A small computer's processor, 12.7 mm square and giving off up to 1.6 W, is held down by a rigid metal plate, and this part fills the gap between them, carrying force and heat. Measured from the processor's centre, the plate has a recess 0.35 mm deep, a triangle with corners of 1.7 mm radius centred at (-5, 3.4), (5, 3.4) and (0, -3.4) mm. From the recess's floor to the processor is 0.55 to 0.85 mm, depending on the unit, and the plate gives 0.07 mm at 44 N. The part must press on every unit, with no more than 60 N, and must stay with the plate when that is lifted off for service; 10,000 are needed a year.

The gap varies by 0.3 mm, so the part has to be a soft spring that also conducts. I choose ceramic-filled silicone sheet, 3 W/mK, firm enough to take 0.6 MPa at a quarter's squeeze.

At 1.0 mm thick it is squeezed by 13 to 38% once the plate's give is counted. On 47 mm² that makes 14 to 43 N.

The outline is a 7 mm square, centred 1.4 mm towards the recess's wide side. Its corners have a 1.5 mm radius: left sharp, the two lower ones would overlap the recess's edge by about 0.35 mm. Silicone spreads rather than shrinks. Squeezed to 0.62 mm it covers 47 / 0.62 = 76 mm², and the recess has 89.

The sheet comes with an adhesive back, which keeps the pad on the plate. A steel-rule die cuts it down to the liner, so the outline stays plain and the thickness is the stock's.

CAD program (OpenSCAD, mm):

```openscad
// Thermal pad, at its free thickness.
//
// The origin is the middle of the face that meets the processor, 1.4 mm from the
// processor's centre towards the recess's wide side (+Y). +Z points to the plate.

$fn = 96;

PAD_W = 7;
PAD_T = 1;
PAD_R = 1.5;

linear_extrude(PAD_T)
    offset(r = PAD_R)
        square(PAD_W - 2 * PAD_R, center = true);
```
